Each filter basket of our pool cleaner has a window in both of its short walls. Cover one with filter medium that holds back fine dust.

The basket is polypropylene. Heights are from its underside, widths from the wall's centre line. The window is 40 mm wide and runs from height 22 to 107. The wall is flat inside for 30 mm either way, then curves into the corners. It leans outward by 1 degree toward the top, and so do the basket's other walls. The floor is at 2, the rim at 121.

Water flows from inside to outside. With a clogged filter the pump can press with 5 kPa. Owners hose the baskets out, so the medium must stay fixed for good. Four per cleaner makes 80,000 a year.

The medium is fine polypropylene felt, 0.5 mm thick. Being the same plastic as the basket, it can be welded on without glue. The shape is flat, so a steel-rule die cuts it.

It goes on the inside of the wall. The flow then presses its border against the frame instead of peeling the weld. At 5 kPa the window of 3,390 mm² loads it with 17 N; shared by the window's 243 mm edge, that is less than 0.1 N per millimetre. The felt also bellies out and so pulls on its weld along the wall, and harder: if it sags by 2 mm across the 40 mm, with 0.005 × 40² / (8 × 2) = 0.5 N per millimetre. Even on a weld only 2 mm wide that is a shear of 0.25 MPa, which is little for polypropylene.

The piece is 100 mm high, from height 14 to 114, and 58 mm wide at the top. That leaves at least 7 mm of border round the window for the weld, and 1 mm to the curved corners, where the felt would crease. It narrows by 1 degree per side toward the bottom, as the basket does, to 54.5 mm. The corners are rounded by 2 mm.

The part in CadQuery (millimetres):

```python
"""End cloth, lying flat. Y runs up the wall from the cloth's lower edge, which is at height 14 in the basket; x = 0 is the wall's centre line."""

import math
import cadquery as cq

FILTER_W = 78
FILTER_DRAFT = 1
CLOTH_T = 0.5
CLOTH_Z = (14, 114)

FILTER_LEAN = math.tan(math.radians(FILTER_DRAFT))

top_width = FILTER_W - 20
high = CLOTH_Z[1] - CLOTH_Z[0]
bottom_width = top_width - 2 * high * FILTER_LEAN

cloth = (
    cq.Workplane("XY")
    .polyline([
        (-bottom_width / 2, 0),
        (bottom_width / 2, 0),
        (top_width / 2, high),
        (-top_width / 2, high),
    ])
    .close()
    .extrude(CLOTH_T)
    .edges("|Z")
    .fillet(2)
)

result = cloth
```
